The pin joins an inhaler's lever to the shaft inside the housing, so that both turn together, and it is the lever's pivot.

All positions are measured along its axis from the housing's mid-plane. The lever's two ABS cheeks lie from 11.3 to 13 mm, front and rear. The hollow acetal shaft lies between −10.8 and 10.8 mm and is 6.6 mm outside at its ends; it needs about 0.9 mm of wall round the pin. The front cheek has space for a head up to 7.7 mm across and 0.8 mm deep. The rear cheek has a round seat of 5.6 mm, 0.6 mm deep.

A machine pushes the pin in from the front in one stroke, and it must then stay without further work. Nothing may stand out beyond the cheeks.

Normal torque is about 30 N·mm. A patient who forces the open lever, with 20 N at 56 mm from the axis, also loads the pin sideways. Yearly need: 2,000,000.

A round shank of 4.6 mm leaves 1 mm all round for the shaft's wall and its clearance. Two flats, 3.2 mm apart, key it to shaft and lever.

The ABS cheek is softer than the acetal shaft and only 0.9 mm of it is left under the head. There the flats run out into two wings, 6.8 mm across, which bear further from the axis and so press less hard for the same torque.

The tip is split by a 1 mm slot and carries a 0.4 mm barb on each flat. Pushed through, each 1.1 mm leg bends 0.4 mm over about 7.5 mm, a strain of 1.5 × 1.1 × 0.4 / 7.5² = 1.2 %. Acetal takes that and springs back, so the barbs open in the rear cheek's seat and end flush with its face. Tip and wings have lead-ins for the machine.

The head, 7.4 mm across and 0.8 mm thick, sits flush too. The pin is moulded along its axis, with the gate in a dimple in the head and two slides for flats and barbs.

CAD program (OpenSCAD, mm):

```openscad
// Pivot pin.

$fn = 96;

half = 13;
cheek_in = 11.3;
head_d = 7.4;
head_t = 0.8;
key_d = 4.6;
wing_d = 6.8;
key_t = 3.2;
barb = 0.4;
barb_w = 1.4;
barb_seat = 0.6;
split_long = 8;
eps = 0.01;

w = key_t / 2;
under = barb_seat - half - 0.1;

// symmetric XZ profile from its +x side, extruded along y
module flat_profile(side, width) {
    rotate([90, 0, 0])
        linear_extrude(width, center = true)
            polygon(concat(
                side,
                [for (i = [len(side) - 1 : -1 : 0]) [-side[i][0], side[i][1]]]
            ));
}

// shank with a lead-in, sunk into the head by eps
module shank() {
    flat_profile(
        [[w - 0.3, -half], [w, under], [w, half - head_t + eps]],
        2 * key_d
    );
}

// a barb on each flat
module barbs() {
    flat_profile(
        [[w - 0.2, -half], [w + barb, under - 0.05], [w + barb, under]],
        barb_w
    );
}

// the tip is split along the load of the lever's stop
module split() {
    translate([0, 0, -half])
        rotate([90, 0, 0])
            linear_extrude(2 * (key_d + eps), center = true)
                hull()
                    for (s = [-1, 1])
                        translate([0, s * (split_long - 0.5)])
                            circle(d = 1);
}

// under the head the flats run out into two wings, with a lead-in
module envelope() {
    r = key_d / 2;
    wing = wing_d / 2;
    rotate_extrude()
        polygon([
            [0, -half], [r, -half], [r, cheek_in], [wing - 0.3, cheek_in],
            [wing, cheek_in + 0.3], [wing, half], [0, half],
        ]);
}

// head with its gate dimple and pip
module head() {
    r = head_d / 2;
    translate([0, 0, half])
        rotate_extrude()
            polygon([
                [0, -head_t], [r, -head_t], [r, -0.15], [r - 0.15, 0], [1.4, 0],
                [1.1, -0.25], [0.45, -0.25], [0.45, 0], [0, 0],
            ]);
}

union() {
    intersection() {
        difference() {
            union() {
                shank();
                barbs();
            }
            split();
        }
        envelope();
    }
    head();
}
```
